- Hangs under the middle of a gripper's beam and holds two small shock absorbers, one facing each jaw.
- Datum: the beam's underside, at its centre; down is negative.
- Beam: 60 mm wide. Two M6 screws come down through it, 20 mm each side of the centre.
- Shock absorbers: M12 x 1 bodies with 18 mm lock nuts, their axes 38 mm below the beam and 14 mm each side of the centre. They must be adjustable lengthwise.
- Load: up to 440 N on one absorber while the other is free.
- 300 a year.

One jaw can arrive before the other, so the plate must take 440 N on one side alone. At the beam that is 440 x 0.038 = 17 N m. A plate 60 mm wide and 15 mm thick sees about 7 MPa. The two M6 screws, prying over half the thickness, take about 17 / (2 x 0.0075) = 1.1 kN each.

The thickness has two more uses. It gives the M6 threads room in the top edge, where they go 15 mm deep, and it gives the absorbers 15 mm of M12 x 1 thread. They screw in or out to set where they meet the jaw, and their nuts lock them.

At 50 mm high, the plate leaves 12 mm below the absorbers' axes. It is milled from 6061-T6, since it needs threads in both face and edge.

The part in OpenSCAD (millimetres):

```openscad
// Middle plate: x across the beam, y up from its underside, z along it from one face of the plate; the beam's centre is at z = 7.5.

$fn = 96;

eps = 0.01;

DRILL_POINT = 140;
BAR_T = 15;
BAR_W = 60;
MIDDLE_H = 50;
DAMPER_Z = -53;
DAMPER_Y = 14;
DAMPER_TAP_D = 12;
PAIR = [-20, 20];
EDGE_TAP_D = 6;
EDGE_TAP_PITCH = 1;
EDGE_TAP_DEPTH = 15;  // depth of the thread

// A blind tapped hole down from z = 0, with its core drilled three pitches deeper.
module tapped_hole(d, pitch, depth) {
    r = d / 2;
    core = (d - pitch) / 2;
    deep = depth + 3 * pitch;
    rotate_extrude()
        polygon([
            [0, eps],
            [0, -deep - core / tan(DRILL_POINT / 2)],
            [core, -deep],
            [core, -depth],
            [r, -depth],
            [r, eps]
        ]);
}

difference() {
    translate([-BAR_W / 2, -MIDDLE_H, 0])
        cube([BAR_W, MIDDLE_H, BAR_T]);

    // Damper threads, through the plate
    for (side = [-1, 1])
        translate([side * DAMPER_Y, DAMPER_Z + BAR_T, -eps])
            cylinder(d = DAMPER_TAP_D, h = BAR_T + 2 * eps);

    // Threads in the top edge
    for (x = PAIR)
        translate([x, 0, BAR_T / 2])
            rotate([-90, 0, 0])
                tapped_hole(EDGE_TAP_D, EDGE_TAP_PITCH, EDGE_TAP_DEPTH);
}
```
